A drone's nose motor, 50 mm across and 52 long, is bolted to a 72 x 50 mm plate with four M3 holes at 60 x 36. This part ties that plate to the foam nose. Motor and plate must go in and come out from behind, through the battery bay, with the motor pointing forward. Measured from the motor's axis, the nose at this station is about 120 wide and reaches 53 below and 56 above; its two halves close on the part from the sides and can grip its edge about 5 deep. Peak torque is 1.25 N m and thrust about 45 N forward. Cooling air enters ahead through a ring of 726 mm² and has to pass on to the battery behind. We need 400 a year.

Thrust pulls forward, so I let the motor's plate bear on the back of this sheet: the screws then only clamp and carry torque. At 35 mm radius, 1.25 N m is 9 N a screw. Laser-cut 3 mm plywood is ample, and it glues well to foam.

The central hole is 52 mm, so the 50 mm motor passes with 1 mm all round. Four 4.1 holes at 60 x 36 take M3 tee nuts from the front; their 12 mm flanges stay 3 mm clear of the big hole.

Air needs its own way, because the motor's plate covers the middle. Two 11 x 28 slots stand just outside that plate and a 44 x 10 slot lies below it. Together they open about 1,015 mm², more than the inlet, so the former does not throttle the flow.

The outline is a faceted shape 110 wide, and its sides and bottom edge are buried in the foam.

CAD program (build123d, mm):

```python
"""Former. The motor goes through it from the battery's bay.
y runs up from the drone's belly; the motor's axis lies at x = 0, y = 76."""

from build123d import *

CUT = Mode.SUBTRACT
THRUST_Z = 76
CRUISE_D = 50
FIREWALL = (72, 50)
FIREWALL_HOLES = (60, 36)
FORMER = [(26, 29), (44, 40), (55, 62), (55, 90), (48, 106)]
PLY = 3
TEE_3 = (3, 12, 0.8, 4.15, 4.1)


def both_sides(half):
    return [*half, *((-x, y) for x, y in reversed(half))]


with BuildPart() as former:
    with BuildSketch():
        Polygon(*both_sides(FORMER), align=None)
        with Locations((0, THRUST_Z)):
            Circle(CRUISE_D / 2 + 1, mode=CUT)
            with GridLocations(*FIREWALL_HOLES, 2, 2):
                Circle(TEE_3[4] / 2, mode=CUT)
            with GridLocations(FIREWALL[0] + 12, 0, 2, 1):
                RectangleRounded(11, 28, 4, mode=CUT)  # cooling air
        with Locations((0, 40)):
            RectangleRounded(44, 10, 4, mode=CUT)
    extrude(amount=PLY)

result = former.part
```
